A piston in a small air cylinder comes home hard, and this part has to soften the stop. Two pistons share the work in each cylinder, so we need 10,000 parts a year.

Measure from the floor of the pocket that holds it. The pocket is 14.0 mm across and 1.7 deep, and its lowest 0.9 is widened to 15.2. The piston's flat end, 22 across, must come to rest 2.7 above the floor.

Each piston arrives with 63 mJ while air presses it on with 378 N. It may sink no more than 0.5 mm, or a plate outside strikes its stop. The part must stay in the pocket without glue when the piston leaves. It works in greasy air from -10 to 60 °C.

A ring of 95 Shore A TPU does this, moulded in one piece with its own snap rim. TPU takes repeated blows and is soft enough to push through the pocket's mouth.

The body is 14.2 across, a light press in the 14.0 pocket, and 2.7 long. The rim is 15 across and 0.7 thick; it has to squeeze 0.5 a side through the mouth, then springs into the undercut. A 6 mm hole gives the material room to move inward, both at fitting and under a blow.

The ring's face is 130 mm², so 378 N is 2.9 MPa at rest. With an estimated stiffness of 2.5 kN/mm, the blow and the air together squeeze it by about 0.42 mm. That is close to the 0.5 allowed and has to be tested, cold and warm.

CAD program (FreeCAD, mm):

```python
"""Rear bumper."""

import FreeCAD as App
import Part
from FreeCAD import Vector

BODY_L = 82
STROKE = 20
TRAVEL = STROKE + 0.5  # the stroke is sold as 20 +1/0, and the stop screw can only shorten it
CLIP_EDGE = 1.8
FRONT_COVER_L, BACK_COVER_L = 23.5, 7
HOLDER_L = 6
PISTON_L = 16
FRONT_BUMPER_T = 2
POCKET_D = 14
POCKET_DEPTH = 1.7
REAR_BUMPER_OD, REAR_BUMPER_ID, REAR_BUMPER_RIM_D = POCKET_D + 0.2, 6, 15  # 95 Shore A; the pair's rate is about 5 kN a mm
RIM_T = 0.7
CLIP_T = 1.2
FRONT_COVER_X = CLIP_EDGE + CLIP_T
BACK_COVER_X = BODY_L - CLIP_EDGE - CLIP_T - BACK_COVER_L
FRONT_BUMPER_X = FRONT_COVER_X + FRONT_COVER_L + TRAVEL
HOLDER_X = FRONT_BUMPER_X + FRONT_BUMPER_T
PISTON_X = HOLDER_X + HOLDER_L
REAR_BUMPER_T = BACK_COVER_X + POCKET_DEPTH - PISTON_X - PISTON_L  # the piston rests on it

bumper = Part.makeCylinder(REAR_BUMPER_OD / 2, REAR_BUMPER_T)
bumper = bumper.fuse(Part.makeCylinder(REAR_BUMPER_RIM_D / 2, RIM_T))
bumper = bumper.cut(Part.makeCylinder(REAR_BUMPER_ID / 2, REAR_BUMPER_T + 2, Vector(0, 0, -1)))

result = bumper.removeSplitter()
Part.show(result)
```
